The cast elbow of a robot arm has a large opening at its upper rear, through which a fitter reaches a motor, a belt and the gear's screws. Design its lid.

- The opening's machined face slopes at 42°. Its outer edge is a rounded outline about 150 mm long and 92 wide, which runs on into the elbow's curved skin.
- M3 threads in the face, as (up the slope, across): (−1, ±35), (66, ±38), (120, 0). The lower edge is at about −18.
- A rubber gasket, 0.8 mm thick when tightened, lies between.
- The lid may stand at most 1 mm outside the elbow's skin at the joint, and at most 45 mm above the face.
- Slack cables may rise into it: leave 25 mm of room above the face, with no sharp edges.
- Knocks from trays, dust and oil mist.
- 500 a year, without permanent moulds.

The lid should carry the elbow's curved skin onward, and a double-curved dish without permanent moulds points to sand casting. It is A356 with 4 mm walls, which also stand up to knocks.

The outside follows the skin from the face up to a small flat at the top, 35 mm above it; inside, the room is 31 mm high there. Toward the rim it falls off with the skin: the 25 mm for the cables is there only over an oval of about 50 by 60 mm, whose middle is 40 up the slope, and at 100 up the slope about 10 mm is left. So the lid as drawn misses the 25 mm over the rest of the opening. It must be made fuller: at the sides and the upper end it must rise from the lip nearly upright until there is 25 mm of room, and round over only above that; the top can stay at 35 mm. The lower end must keep to the skin, or it would strike the upper arm when the elbow stretches. There the miss stays, and the cables must be clipped clear of the lowest 35 mm. The outline shrinks all the way up, so the dish draws from the sand. The rim ends in a blunt, nearly upright lip 3 mm high, not in a thin edge.

Five bosses, 9.5 mm across, carry the screws. Their heads seat 4 mm above the rim in 6 mm slots open to the outside, where a straight driver reaches them. The rim is faced flat for the gasket; then the lid is drilled, its screw slots are milled, and it is tumbled to take off sharp edges, and painted.

The model, in build123d:

```python
"""Elbow cover.

Drawn in the elbow's frame: the origin is on the elbow's joint axis, x points forward, y to the left and z up.
The zero point of the sloping face lies 60 from the origin along the face's normal, which leans back 42 degrees from z.
J1 to J6 are the arm's joints, from the base up. The other links' sizes are for their own covers, which share these functions.
"""

import math
from bisect import bisect
from functools import cache
from itertools import accumulate
from types import SimpleNamespace as Sizes
from build123d import *

J2_HEIGHT = 363  # J2 crosses J1
ARM_LENGTH = 480
FOREARM_LENGTH = 455
X, Y, Z, ORIGIN = Vector(1, 0, 0), Vector(0, 1, 0), Vector(0, 0, 1), Vector(0, 0, 0)
DRAFT = math.tan(math.radians(1.5))
STOCK = 2  # left on cast faces that are machined
SLIP = 0.03  # comes off a pilot or shaft
GASKET_SET = 0.8
COVER_WALL = 4
CLEAR = {3: 3.4, 4: 4.5, 5: 5.5, 6: 6.6, 8: 9, 12: 13.5, 16: 17.5}
SINK = {3: 6, 4: 8}
BOSS = {3: 9.5, 4: 11}
M750 = Sizes(name="AC servo motor 750 W 230 V 2.39 N m 4 A, 80 frame, 24 V brake, 23-bit absolute encoder", frame=80, corner=104, flange=8, spigot=70, pcd=90, screw=5, shaft=19, out=35,
             stator=64, brake=(68, 34), encoder=(54, 24), plug=12, sockets=[(40, 5, -56), (28, -8, -110)], grams=(1500, 600, 650, 150))
HAT32 = dict(od=142, pilot=121, spline=115, teeth=82, step=16, top=41, hub=(106, 4), flange_ring=(132, 12, 5), spline_ring=(100, 16, 5), oring=86.5)
R2 = Sizes(**HAT32, name="strain wave reducer size 32 100:1, motor input with Oldham hub, crossed-roller output bearing", ratio=100, turn=0, shaft=32, bore=M750.shaft, out=0, tube_ring=None, grams=(1050, 1400, 400))
SUPPORT2 = Sizes(bearing="6819", d=95, od=120, wide=13, reach=20, land=120, seal=(140, 7), shoulder=101, snap=(93.4, 3.4, 2.5), bore=90, mouth=(98, 18), pilot=R2.pilot, flange=(R2.od, 5),
                 ring=(R2.flange_ring[0], 6, 5), turn=15, link=60, ear=72, grams=(130, 170))
SUPPORT5 = Sizes(bearing="6709", d=45, od=55, wide=6, reach=9.5, land=50, seal=(58, 4), shoulder=48, snap=(44, 2.3, 1.5), bore=41, mouth=None, pilot=0, flange=(64 - SLIP, 2.5),
                 ring=(57, 3, 3), turn=60, link=30, ear=42, grams=(11, 14))
SHOULDER_ROWS = [(z, -deep, deep, half, power) for z, deep, half, power in ((203, 98, 98, 2), (226, 97, 99, 2), (254, 89, 108, 2.3), (290, 82, 120, 3.1), (330, 84, 131, 5.6), (J2_HEIGHT, 85, 134, 7))]
SHOULDER = Sizes(ear_r=85, side=100, wall=7, rim=12, floor=274, ring_top=234, opening=110, cover=29, seat=143)
SHOULDER_SCREWS = [(0, 439), (66, 401), (-66, 401), (70, 323), (-70, 323), (0, 238)]
SHOULDER_SCREW_SEAT = 7
ARM = Sizes(side=SUPPORT2.link, wall=6, side_wall=8, slot=50, motor_face=44, motor_room=118, window=(78, 64), window_x=287, hatch=(96, 64), hatch_x=278, hatch_z=7, motor_z=10)
ARM_COVER_STATIONS = [(256, 7, 41), (370, 16, 46), (ARM_LENGTH, 0, 63)]
ARM_COVER = Sizes(belt=35, cable=27, edge=22, nose=1.2)
ARM_SCREWS = [(220, 6), (365, 57), (365, -24), (461, 56), (461, -56), (539, 0)]
ARM_SCREW_SEAT = 5
ELBOW_ROWS = [(0, -20, 112, 46.5, 3.5), (45, -20, 131, 46.5, 3.5), (90, -2, 138, 50, 3.4), (140, 8, 138, 57, 3.3), (192, 14, 136, 60, 3.2)]
ELBOW = Sizes(tail=55, barrel=66, wall=5, front=190, front_wall=172, hole=50, back_face=88, recess=89, hub=66, head_y=16, cover_tilt=42, cover_off=60, cover_lip=3, cover_high=35)
ELBOW_SCREWS = [(-1, -35), (-1, 35), (66, -38), (66, 38), (120, 0)]  # on the sloping face
ELBOW_SCREW_SEAT = 4
FOREARM_ROWS = [(190, -61, 61, 60, 3.2), (235, -58, 58, 62, 3.5), (295, -55, 55, 65, 4), (370, -51, 51, 67, 4.5), (FOREARM_LENGTH, -50, 50, 67, 4.5)]
FOREARM = Sizes(ear_r=50, wall=5, side=SUPPORT5.ear, side_wall=8, step=290, slot=33, slot_end=78, slot_r=14, ring_end=226, opening=68, window=(60, 56), window_x=336, cover_wall=3.5)
FOREARM_SCREWS = [(297, -45), (297, 45), (410, -43), (410, 43), (499, 0)]
FOREARM_SCREW_SEAT = 7
J5_COVER_ROWS = [FOREARM_ROWS[1], (FOREARM.step, -55, 55, 65, 4), (328, -53, 53, 80, 3.4), (370, -51, 51, 80, 3.6), (FOREARM_LENGTH, -50, 50, 80, 3.6)]  # swells over the J5 belt


def facing(at, way, across=None):
    return Plane(at, x_dir=across or (X if abs(way.X) < 0.9 else Y), z_dir=way)


def on(plane, points, z=0):
    return [plane.from_local_coords((u, v, z)) for u, v in points]


def sideways(points, y):
    return [Vector(x, y, z) for x, z in points]


SLOPE = Vector(-math.sin(math.radians(ELBOW.cover_tilt)), 0, math.cos(math.radians(ELBOW.cover_tilt)))
ELBOW_FACE = facing(SLOPE * ELBOW.cover_off, SLOPE, Y.cross(SLOPE))


def section(x, low, high, half, power, lean):
    """The outline across a link. Both halves lean in from the parting at y = 0, for draft."""
    mid, tall = (low + high) / 2, (high - low) / 2
    lean = min(lean * half, 0.6 * tall)
    turns = [k * math.pi / 400 for k in range(401)]
    rise = [math.sin(t) ** (2 / power) if 0 < k < 400 else 0 for k, t in enumerate(turns)]
    edges = []
    for side in (1, -1):
        fine = [Vector(x, side * half * r, mid + (tall - lean * r) * math.copysign(abs(math.cos(t)) ** (2 / power), math.cos(t))) for t, r in zip(turns, rise)]
        run = [0, *accumulate((b - a).length for a, b in zip(fine, fine[1:]))]
        spots = [(bisect(run, s := run[-1] * k / 14) - 1, s) for k in range(1, 14)]
        points = [fine[0], *(fine[i] + (fine[i + 1] - fine[i]) * ((s - run[i]) / (run[i + 1] - run[i])) for i, s in spots), fine[-1]]
        ways = [Vector(0, way * side * half, -lean).normalized() * (run[-1] / 14) for way in (1, -1)]
        edges.append(Edge.make_spline(points, ways, parameters=list(range(15)), scale=False))
    return Wire(edges)


def closing(row, depth):
    """Rows that close a link round a joint's axis."""
    x, low, high, half, power = row
    mid, tall = (low + high) / 2, (high - low) / 2
    return [(x + depth * math.sqrt(1 - f * f), mid - tall * f, mid + tall * f, half * (1 - (1 - f * f) ** (power / 2)) ** (1 / power), power)
            for f in (0.99, 0.97, 0.93, 0.87, 0.8, 0.7, 0.6, 0.5, 0.4, 0.3, 0.2, 0.12)]


def even(rows, count):
    """Rows at even steps, on curves that never overshoot the given ones."""
    steps = [math.hypot(b[0] - a[0], max(abs(v - u) for u, v in zip(a[1:4], b[1:4]))) for a, b in zip(rows, rows[1:])]
    rates = [[(v - u) / h for u, v in zip(a, b)] for a, b, h in zip(rows, rows[1:], steps)]
    slopes = [rates[0], *([2 * p * q / (p + q) if p * q > 0 else 0 for p, q in zip(a, b)] for a, b in zip(rates, rates[1:])), rates[-1]]
    out = []
    for i in range(count):
        s, k = i * sum(steps) / (count - 1), 0
        while k < len(steps) - 1 and s > steps[k]:
            s, k = s - steps[k], k + 1
        t, h = s / steps[k], steps[k]
        out.append([(1 + 2 * t) * (1 - t) ** 2 * a + t * (1 - t) ** 2 * h * p + t * t * (3 - 2 * t) * b + t * t * (t - 1) * h * q
                    for a, b, p, q in zip(rows[k], rows[k + 1], slopes[k], slopes[k + 1])])
    return out


def body(rows, wall=0, start=0, end=0, count=26):
    """A smooth solid along x through the rows, its ends rounded over start and end; with a wall, the room inside it."""
    if wall:
        def slope(k, i):
            before, after = rows[max(k - 1, 0)], rows[min(k + 1, len(rows) - 1)]
            return (after[i] - before[i]) / (after[0] - before[0])
        rows = [(r[0], *(r[i] + way * wall * math.hypot(1, slope(k, i)) for i, way in ((1, 1), (2, -1), (3, -1))), r[4]) for k, r in enumerate(rows)]
    rows = even([*(closing(rows[0], wall - start)[::-1] if start else []), *rows, *(closing(rows[-1], end - wall) if end else [])], count)
    near = [(rows[max(k - 1, 0)], rows[min(k + 1, count - 1)]) for k in range(count)]
    steep = [min(math.hypot(1, max(abs(b[1] - a[1]), abs(b[2] - a[2])) / (b[0] - a[0])), 4) for a, b in near]
    return Solid.make_loft([section(*r, DRAFT * s) for r, s in zip(rows, steep)])


def outline(stations, y):
    """A link seen from the side: a circle at each end, and flowing flanks past the stations between."""
    flanks, tips = [], []
    for side in (1, -1):
        points = [Vector(x, y, z + side * r) for x, z, r in stations[1:-1]]
        ends, ways = [], []
        for (x, z, r), near, way in ((stations[0], points[0], 1), (stations[-1], points[-1], -1)):
            reach = near - Vector(x, y, z)
            a = math.atan2(reach.Z, reach.X) + side * way * math.acos(r / reach.length)
            ends.append(Vector(x + r * math.cos(a), y, z + r * math.sin(a)))
            ways.append((near - ends[-1]).normalized() * way)
        flanks.append(Edge.make_spline([ends[0], *points, ends[1]], ways))
        tips.append(ends)
    (x0, z0, r0), (x1, z1, r1) = stations[0], stations[-1]
    return Wire([flanks[0], Edge.make_three_point_arc(tips[0][1], (x1 + r1, y, z1), tips[1][1]), flanks[1], Edge.make_three_point_arc(tips[1][0], (x0 - r0, y, z0), tips[0][0])])


def lid(stations, y, high, wall=0):
    """A long cover standing on y: round-edged, flat-topped, and running out toward its first station."""
    wires = []
    for k in range(7):
        t = math.radians(84) * k / 6
        rise = (high - wall) * math.sin(t)
        inset = (ARM_COVER.edge - wall) * (1 - math.cos(t)) + 2 * DRAFT * rise
        (x, z, r), *rest = [(x, z, r - wall - inset) for x, z, r in stations]
        wires.append(outline([(x + ARM_COVER.nose * inset, z, r), *rest], y + rise))
    return Solid.make_loft(wires)


def inside(wire, by, level, crown=0, way=Y, start=0, count=40):
    """An outline drawn in by a distance and by a share of its size, and moved to a level along its normal."""
    centre, points = Face(wire).center(), []
    for k in range(count):
        point, normal = wire @ (t := (start + k / count) % 1), (wire % t).cross(way)
        point += normal * by * math.copysign(1, normal.dot(centre - point))
        point += (centre - point) * crown
        points.append(point + way * (level - point.dot(way)))
    return Wire([Edge.make_spline(points, periodic=True, parameters=list(range(count + 1)))])


def dome(wire, y, high, wall=0):
    """A domed cover on an outline."""
    turns = [math.radians(86) * k / 7 for k in range(8)]
    return Solid.make_loft([inside(wire, wall + 2 * DRAFT * (rise := (high - wall) * math.sin(t)), y + rise, 0.62 * (1 - math.cos(t)) ** 1.5) for t in turns])


def block(x, y, z):
    return Solid.make_box(x[1] - x[0], y[1] - y[0], z[1] - z[0], Plane((x[0], y[0], z[0])))


def rod(at, way, d, length):
    return Solid.make_cylinder(d / 2, length, facing(at, way))


def tapered(at, way, d, length, draft=DRAFT):
    return Solid.make_cone(d / 2, d / 2 - draft * length, length, facing(at, way))


def polygon(points, radius=0):
    face = Face(Wire.make_polygon(points))
    return face.fillet_2d(radius, face.vertices()) if radius else face


def prism(plane, long, wide, radius, length):
    corners = [(-long / 2, -wide / 2), (long / 2, -wide / 2), (long / 2, wide / 2), (-long / 2, wide / 2)]
    return Solid.extrude(polygon(on(plane, corners), radius), plane.z_dir * length)


def half_section(points):
    """The face that a turned shape is revolved from; its points are (diameter, z)."""
    return polygon([(d / 2, 0, z) for d, z in points])


CUTS = []


def machine(kind, tools, way, **sizes):
    add(tools, mode=Mode.SUBTRACT)
    CUTS.append(Sizes(kind=kind, way=way, **sizes))


def stepped(spots, way, steps, above=0):
    """Round cutters of (diameter, depth) steps."""
    tool = Solid.revolve(half_section([(0, above), (steps[0][0], above), *((d, -z) for d, z in steps), (0, -steps[-1][1])]), 360, Axis.Z)
    return [Location(facing(spot, way)) * tool for spot in spots]


def faced(plane, long, wide, wall=0):
    """A flat face. With a wall, it ends in a shoulder of that height at its rear."""
    machine("face", [prism(plane, long, wide, 0, wall or 3 * STOCK)], plane.z_dir, plane=plane, long=long, wide=wide, wall=wall)


def drilled(spots, way, d, depth, above=0, sink=0):
    """Sink: the mouth of a 90 degree countersink."""
    steps = [(sink, 0.001), (d, (sink - d) / 2), (d, depth)] if sink else [(d, depth)]
    machine("drill", stepped(spots, way, steps, above), way, spots=spots, d=d, depth=depth, above=above, sink=sink)


def slots(spots, outs, way, d, length, high):
    slot = rod(ORIGIN, Z, d, high).fuse(block((0, length), (-d / 2, d / 2), (0, high)))
    return [Location(facing(s, way, out)) * slot for s, out in zip(spots, outs)]


def notched(spots, outs, way, d, length, above, name="screw seat"):
    """Seats for screw heads that are open toward an edge; the spots lie on the seats."""
    machine("notch", slots(spots, outs, way, d, length, above), way, spots=spots, outs=outs, d=d, length=length, above=above, name=name)


@cache
def shoulder_skin(wall=0):
    return Rot(0, -90, 0) * body(SHOULDER_ROWS, wall, end=SHOULDER.ear_r)


@cache
def shoulder_outline():
    """The rim of an ear, where its cover meets it."""
    ear = shoulder_skin() & block((-200, 200), (SHOULDER.side, 200), (0, 600))
    return ear.faces().filter_by(Plane.XZ).sort_by(Axis.Y)[0].outer_wire()


@cache
def elbow_skin(wall=0):
    return body(ELBOW_ROWS, wall, start=ELBOW.tail)


def cover(shell, way, spots, thread, seat, high, wall=COVER_WALL):
    """shell gives the cover's outside, or with a wall the room in it; both reach past the rim by the stock."""
    return Sizes(shell=shell, way=way, spots=spots, thread=thread, seat=seat, high=high, wall=wall, rim=facing(way * spots[0].dot(way), -way))


def on_side(solid, way):
    return solid if way == Y else solid.mirror(Plane.XZ)


def shoulder_cover():
    y = SHOULDER.side + GASKET_SET
    return cover(lambda wall: dome(shoulder_outline(), y - STOCK, SHOULDER.cover + STOCK, wall), Y, sideways(SHOULDER_SCREWS, y), 4, SHOULDER_SCREW_SEAT, SHOULDER.cover)


def arm_cover(way, high):
    y = ARM.side + GASKET_SET
    return cover(lambda wall: on_side(lid(ARM_COVER_STATIONS, y - STOCK, high + STOCK, wall), way), way, sideways(ARM_SCREWS, way.Y * y), 3, ARM_SCREW_SEAT, high)


def elbow_cap(wall):
    """The elbow's own skin above the sloping face, with a blunt lip."""
    def contour(high, level, grown=0):
        wire = (elbow_skin(wall) & Face.make_rect(400, 200, ELBOW_FACE.offset(high))).faces()[0].outer_wire()
        return inside(wire, -grown, ELBOW.cover_off + level, way=SLOPE, start=0.5 * ((wire @ 0).X < (wire @ 0.5).X))

    lip = GASKET_SET + ELBOW.cover_lip
    levels = [lip + (ELBOW.cover_high - wall - lip) * math.sin(math.radians(90) * k / 8) for k in range(1, 9)]
    return Solid.make_loft([contour(lip, GASKET_SET - STOCK, 0.7), contour(lip, lip - 1.5, 0.2), *(contour(high, high) for high in levels)])


def forearm_cover(rows, high):
    def cheek(wall):
        x, y = FOREARM.step + 0.5 + wall, FOREARM.side + GASKET_SET - STOCK
        return body(rows, wall, end=FOREARM.ear_r) & Solid.extrude(polygon([(x, y, -100), (600, y, -100), (600, 100, -100), (x + DRAFT * (100 - y), 100, -100)]), Z * 200)

    return cover(cheek, Y, sideways(FOREARM_SCREWS, FOREARM.side + GASKET_SET), 3, FOREARM_SCREW_SEAT, high, FOREARM.cover_wall)


COVERS = {"Shoulder cover": shoulder_cover(), "Belt cover": arm_cover(Y, ARM_COVER.belt), "Cable cover": arm_cover(-Y, ARM_COVER.cable),
          "Elbow cover": cover(elbow_cap, SLOPE, on(ELBOW_FACE, ELBOW_SCREWS, GASKET_SET), 3, ELBOW_SCREW_SEAT, 40),
          "Forearm cover": forearm_cover(FOREARM_ROWS, 26), "J5 belt cover": forearm_cover(J5_COVER_ROWS, 39)}


@cache
def cover_outer(name):
    return COVERS[name].shell(0)


@cache
def cover_core(name):
    sizes = COVERS[name]
    return sizes.shell(sizes.wall).cut(*(tapered(s - sizes.way * 2 * STOCK, sizes.way, BOSS[sizes.thread], sizes.high + 2 * STOCK, -DRAFT) for s in sizes.spots))


def outward(name):
    """From each of a cover's screws, square to the nearest part of its edge."""
    sizes, outs = COVERS[name], []
    edge = cover_outer(name).faces().sort_by(Axis(ORIGIN, sizes.way))[0].outer_wire()
    for spot in sizes.spots:
        near = min((k / 200 for k in range(200)), key=lambda t: (edge @ t - spot).length)
        normal = (edge % near).cross(sizes.way).normalized()
        outs.append(normal if normal.dot(edge @ near - spot) > 0 else -normal)
    return outs


@cache
def make_cover(name):
    sizes = COVERS[name]
    extent = sizes.rim.to_local_coords(cover_outer(name)).bounding_box()
    with BuildPart() as dish:
        add(cover_outer(name))
        add(cover_core(name), mode=Mode.SUBTRACT)
        faced(sizes.rim.shift_origin(sizes.rim.from_local_coords((extent.center().X, extent.center().Y))), round(extent.size.X) + 12, round(extent.size.Y) + 12)
        drilled(sizes.spots, -sizes.way, CLEAR[sizes.thread], sizes.seat + 1)
        notched([s + sizes.way * sizes.seat for s in sizes.spots], outward(name), sizes.way, SINK[sizes.thread], 16, sizes.high - sizes.seat)
    return dish.part


result = make_cover('Elbow cover')
```
